Design the core of a robot vacuum cleaner's brush roll. It carries two nylon strip brushes with backs 2.1 mm wide and two rubber blades, in turn at 90°, all reaching 18 mm from the axis. Measured from its left end, a 6 x 10 x 3 ball bearing is pressed in at 0, and a drive plug 10 mm across, with a flat 4.3 mm from its axis, enters 6.5 mm deep at the right end, at 201 mm. Five fixed ribs under the roll come within 11.3 mm of the axis. The roll turns at 1,500 rpm, with 0.2 N m when it jams, in dust and hair. Each row should meet the floor gradually and not slap it along its whole length. 100,000 a year.

The core is an ABS moulding, to which blades can be moulded and strips glued. At 17 mm across it passes the fixed ribs with 2.8 mm to spare.

Four grooves, 2.2 mm wide and up to 2.2 deep, take the rows. Each runs in a shallow vee, 3 mm to one side at the ends and 3 mm to the other near the middle, so a row reaches the floor bit by bit. They stop 1.4 mm short of the end faces, which closes them in.

A solid bar this thick would sink and cool slowly. Two long tapered pins therefore hollow it from both ends and leave a 2 mm web in the middle; the thinnest wall under a groove is about 1.4 mm. The left bore starts with a seat whose crush ribs grip the bearing. The right one has a flat, so the jam torque passes by shape as well as by glue. Two grooves lie in the mould halves, and slides form the other two.

CAD program (FreeCAD, mm):

```python
"""Roll core. z runs along its axis, from the left end at -97 to the right end at 104."""

import math
import FreeCAD as App
import Part
from FreeCAD import Vector

CRUSH = 0.2
CORE_D, CORE_BORE, CORE_FLAT, CORE_X, GROOVE_Z, GROOVE = 17, 10, 4.3, (-97, 104), 6.3, 2.2
VEE_ROOT = 3
CAP_BEARING = (6, 10, 3)  # MR106


def tan(degrees):
    return math.tan(math.radians(degrees))


def polar(radius, degrees, z):
    return Vector(radius * math.cos(math.radians(degrees)), radius * math.sin(math.radians(degrees)), z)


def polygon(points):
    return Part.makePolygon(points + points[:1])


def post(d, z0, z1, draft=0.5):
    """A round boss or pin, d across at z0."""
    length, base = abs(z1 - z0), Vector(0, 0, min(z0, z1))
    if not draft:
        return Part.makeCylinder(d / 2, length, base)
    first, last = d / 2, d / 2 - length * tan(draft)
    if z1 < z0:
        first, last = last, first
    return Part.makeCone(first, last, length, base)


def hole(d, z0, z1):
    return post(d, z0, z1, 0)


def flatted(d, flat, z0, z1, draft=0):
    """A round with a flat, that far from the axis, toward +x."""
    end = flat - abs(z1 - z0) * tan(draft)
    outline = polygon([Vector(flat, -d, z0), Vector(d, -d, z0), Vector(d, -d, z1), Vector(end, -d, z1)])
    return post(d, z0, z1, draft).cut(Part.Face(outline).extrude(Vector(0, 2 * d, 0)))


def crush_ribs(crest, root, z0, z1):
    """Eight sharp ribs that take up a moulding's scatter in a press fit; crest and root are diameters."""
    ribs = []
    half = math.degrees(1.4 / root)
    for k in range(8):
        angle = 45 * k + 22.5
        outline = polygon([polar(crest / 2, angle, z0), polar(root / 2, angle - half, z0), polar(root / 2, angle + half, z0)])
        ribs.append(Part.Face(outline).extrude(Vector(0, 0, z1 - z0)))
    return ribs


def ribbed_seat(d, z0, z1):
    """The room for a bush or bearing, d across."""
    return hole(d + 0.1, z0, z1).cut(crush_ribs(d - CRUSH, d + 0.5, z0, z1))


def vee(section, over=0):
    """A row that runs in a vee along the roll; section(lean) gives its outline at the ends (-1) and in the middle (1)."""
    stations = ((CORE_X[0] + 1.5 - over, -1), (0, 1), (CORE_X[1] - 1.5 + over, -1))
    return Part.makeLoft([polygon([Vector(x, y, z) for x, y in section(lean)]) for z, lean in stations], True, True)


def groove():
    # the flanks run on below the floor, and the box trims them there
    inner = 2 * GROOVE_Z - 10
    side = lambda lean, way: [(inner, lean * VEE_ROOT + way * (GROOVE / 2 - 0.1)), (10, lean * VEE_ROOT + way * (GROOVE / 2 + 0.1))]
    row = vee(lambda lean: side(lean, -1) + side(lean, 1)[::-1], 0.1)
    return row.common(Part.makeBox(5, 20, 210, Vector(GROOVE_Z, -10, -100)))


def core_bores():
    """Two tapered pins, each behind a seat; they leave a web in the middle. The right one has the flat that drives."""
    (left, right), middle = CORE_X, sum(CORE_X) / 2
    _, outside, width = CAP_BEARING
    plain = ribbed_seat(outside, left - 9, left + width).fuse(post(outside - 0.7, left + width, middle - 1))
    driven = flatted(CORE_BORE + 0.15, CORE_FLAT + 0.04, right + 9, right - 7).fuse(
        flatted(CORE_BORE - 0.4, CORE_FLAT - 0.1, right - 7, middle + 1, 0.5))
    return [plain, driven]


core = hole(CORE_D, *CORE_X)
for bore in core_bores():
    core = core.cut(bore)
row = groove()
for k in range(4):
    core = core.cut(row.rotated(Vector(0, 0, 0), Vector(0, 0, 1), 90 * k))

result = core
Part.show(result)
```
